Each jaw of a gripper swings on links above and below. The upper and lower outer links must turn as one, or the lower fingers press less than the upper. Design the piece that ties them; two go into each robot, 200 a year.

Datum is the gripper's mid-plane. The links are 2 mm thick with 5 mm reamed holes, and their inner faces lie 28.6 mm above and below it. Outside each link sits a bush, 3.8 mm long, that turns in the frame. An M3 x 10 screw through the bush must clamp the link.

A shelf's edge passes 4.7 mm from the axis. When the servo stalls and only the lower fingers hold, about 0.9 N m passes from one link to the other; in normal gripping it is a quarter of that. The links must stay parallel under this torque.

The links must not slip or twist against each other. I turn one shaft from 6061-T6 bar, with a 7 mm body 57.2 mm long whose shoulders set the links' distance. It leaves 1.2 mm to the shelf's edge.

In normal gripping the body twists by 225 × 57.2 / (26,000 × 236) = 0.0021 rad, which is 0.09 mm at the end of a 44 mm link. A 5 mm body would twist nearly four times as much.

Each end has a 5.04 mm knurled seat that is pressed into the link's 5 mm hole. The seat is 1.9 mm long, 0.1 less than the link is thick, so the bush clamps the link and not the shaft. The ends are tapped M3, 8 mm deep, for the 6 mm of screw that comes through. At stall the drilled seat sees about 41 MPa of shear.

CAD program (build123d, mm):

```python
"""Crank shaft."""

from build123d import *

PRESS = 0.04
LINK_Z = 28.6
LINK_PIN = 5
CRANK_D, CRANK_SEAT, CRANK_THREAD = 7, 1.9, 8  # a shaft ties each jaw's two outer links, so that its lower fingers press as the upper ones do
PITCH = {3: 0.5, 4: 0.7, 5: 0.8, 6: 1, 8: 1.25}
FOOT = (Align.CENTER, Align.CENTER, Align.MIN)


def tapped(plane, points, thread, depth):
    """Blind threads into the plane, with the core hole three pitches deeper."""
    with Locations(plane), Locations(*points):
        Hole(thread / 2, depth)
        Hole(round(thread - PITCH[thread], 1) / 2, depth + 3 * PITCH[thread])


def rounds(*steps, start=0, mode=Mode.ADD):
    """Cylinders end to end along z, each as (diameter, length)."""
    for diameter, length in steps:
        with Locations((0, 0, start)):
            Cylinder(diameter / 2, length, align=FOOT, mode=mode)
        start += length


def rims(piece, *places):
    """The round edges about z at (diameter, z)."""
    edges = piece.edges().filter_by(GeomType.CIRCLE)
    return [e for e in edges for d, z in places if abs(e.radius - d / 2) < 0.05 and (e.arc_center - Vector(0, 0, z)).length < 0.01]


def underside(z=0):
    return Plane((0, 0, z), (1, 0, 0), (0, 0, -1))


seat, end = (LINK_PIN + PRESS, CRANK_SEAT), LINK_Z + CRANK_SEAT
with BuildPart() as shaft:  # the seats are knurled, and the two links are pressed on parallel, on a pin through their far eyes
    rounds(seat, (CRANK_D, 2 * LINK_Z), seat, start=-end)
    chamfer(rims(shaft, (LINK_PIN, -end), (LINK_PIN, end)), 0.3)
    for face in (underside(-end), Plane.XY.offset(end)):
        tapped(face, [(0, 0)], 3, CRANK_THREAD)

result = shaft.part
```
